A floating decoy carries loose steel shot and foam in a hollow HDPE keel. Once filled, the keel is shut for good, and this cap does it.

It goes over a round filler neck that sticks out 8 mm from the keel's rear end. The neck is 13 mm outside with an 8.6 mm bore, and its end face is the datum. Nothing else stands within 15 mm of the neck's axis.

The joint lies under water all season, in frost and sun, and gets knocked on boats and gravel. No water may reach the shot. It is never opened again. We need 2,000 a year.

A joint that stays under water and is never opened is best welded, so the cap is HDPE like the keel. It is round inside and out, which lets it be spun on the neck until the faces melt together.

The bore starts at 13.02 mm at its closed end, so it fits the neck closely there, and opens by 0.6° toward the mouth to leave the mould's core. A 0.4 mm lead-in starts it on the neck. The skirt is 6.4 mm long, so it stops 1.6 mm short of the keel's end and the neck's lip meets the cap's floor first.

The outside is 16.5 mm, which gives a wall of about 1.65 mm round a 1.6 mm end. The outer edge is rounded by 1.2 mm against knocks. It is injection moulded in a plain two-plate mould that parts at the rim.

CAD program (build123d, mm):

```python
"""Keel cap. Spin-welded onto the lip of the filler neck; z = 0 is the inside of its end."""

import math
from build123d import *

FILLER_D = 13
KEEL_CAP_D, KEEL_CAP_LONG, KEEL_CAP_END = 16.5, 8, 1.6
DRAFT, LOW_DRAFT = 1, 0.6
TAN, LOW_TAN = math.tan(math.radians(DRAFT)), math.tan(math.radians(LOW_DRAFT))
LEAD_IN = 0.4


def turned(points):
    """A solid of revolution about Z from (radius, z) corners; a third number rounds the corner."""
    with BuildPart() as solid:
        with BuildSketch(Plane.XZ) as profile:
            Polygon(*(p[:2] for p in points), align=None)
            for r, z, rounding in (p for p in points if len(p) == 3):
                fillet(profile.vertices().sort_by_distance((r, z, 0))[0], rounding)
        revolve(axis=Axis.Z)
    return solid.part


r, bore, skirt = KEEL_CAP_D / 2, FILLER_D / 2 + 0.01, KEEL_CAP_LONG - KEEL_CAP_END
with BuildPart() as cap:
    add(turned([(0, 0), (bore, 0), (bore + skirt * LOW_TAN, LEAD_IN - skirt), (bore + LEAD_IN, -skirt), (r, -skirt), (r - KEEL_CAP_LONG * TAN, KEEL_CAP_END), (0, KEEL_CAP_END)]))
    fillet(cap.edges().filter_by(GeomType.CIRCLE).sort_by(Axis.Z)[-1], 1.2)

result = cap.part
```
